A hand-flexed prosthetic wrist is brought back to centre by two springs. Design the piece between each spring and the hardened Ø3 pin that presses on it.

Measured down from the pin's contact, with the wrist straight:
- guide bore Ø9.5 from 8.5 to 13.7 mm, in anodised aluminium, then Ø10.2 down to a flat face at 21.5 mm
- the spring, Ø8.1, stands on that face and needs at least 20.5 mm of fitted length
- the pin pushes the piece down 6.55 mm at full flexion, against 42 N rising to 74 N, and touches it up to 2.5 mm off centre
- the flange that carries the pin tilts with it: at full flexion its flat underside slopes down and outward at 40°, and crosses the piece's axis 2.87 mm down
- when the wrist bends the other way the pin lifts off, and the piece must stay where it was
- it is loaded from below, before the coupling closes the bore
- grease only at assembly; 240 a year

There are 21.5 mm from pin to floor and the spring wants 20.5 of them, so the piece can't sit on top of the spring. It becomes an upturned bucket with the spring inside. Its top is 0.8 mm thick, which leaves 20.7 mm.

I turn it from phosphor bronze, which slides well on both the anodised bore and the hard pin. The outside is Ø9.45, for 0.05 mm of play, and the Ø8.4 bore clears the spring by 0.3 mm. That leaves a wall of about 0.5 mm, enough for a sleeve that guides and, with the pin lifted, carries the spring's 42 N to the rim at about 3 MPa.

A Ø10.1 rim at the foot catches the shoulder where the bore widens, so the spring stays preloaded when the pin lifts away. The rim also steadies the foot in the wider bore, since the pin pushes off centre. At 14.5 mm long, the bucket ends 0.45 mm above the floor at full stroke. The top edge is bevelled by 0.5 mm, because at full flexion the tilted flange would cut 0.2 mm into a square one. It passes the bevelled edge by only 0.1 mm, so the bevel mustn't be made smaller.

CAD program (FreeCAD, mm):

```python
"""Tappet. A bucket over a centring spring. Its rim rests on a shoulder of the base when the wrist is straight; its top is on z = 0."""

import FreeCAD as App
import Part
from FreeCAD import Vector

LEAD_IN = 0.3
TAPPET_D = 9.5
TAPPET_BORE = 8.4
TAPPET_LENGTH = 14.5
TAPPET_WALL = 0.8
TAPPET_RIM_D = 10.1
TAPPET_EDGE = 0.5
TAPPET_PLAY = 0.05


def turned(*profile):
    """A body of revolution from its (radius, height) profile."""
    points = [Vector(r, 0, z) for r, z in profile]
    face = Part.Face(Part.makePolygon(points + points[:1]))
    return face.revolve(Vector(0, 0, 0), Vector(0, 0, 1), 360)


r, rim, bore, low = (TAPPET_D - TAPPET_PLAY) / 2, TAPPET_RIM_D / 2, TAPPET_BORE / 2, -TAPPET_LENGTH
result = turned((0, 0), (r - TAPPET_EDGE, 0), (r, -TAPPET_EDGE), (r, low + TAPPET_WALL), (rim, low + TAPPET_WALL), (rim, low), (bore + LEAD_IN, low), (bore, low + LEAD_IN), (bore, -TAPPET_WALL), (0, -TAPPET_WALL))
Part.show(result)
```
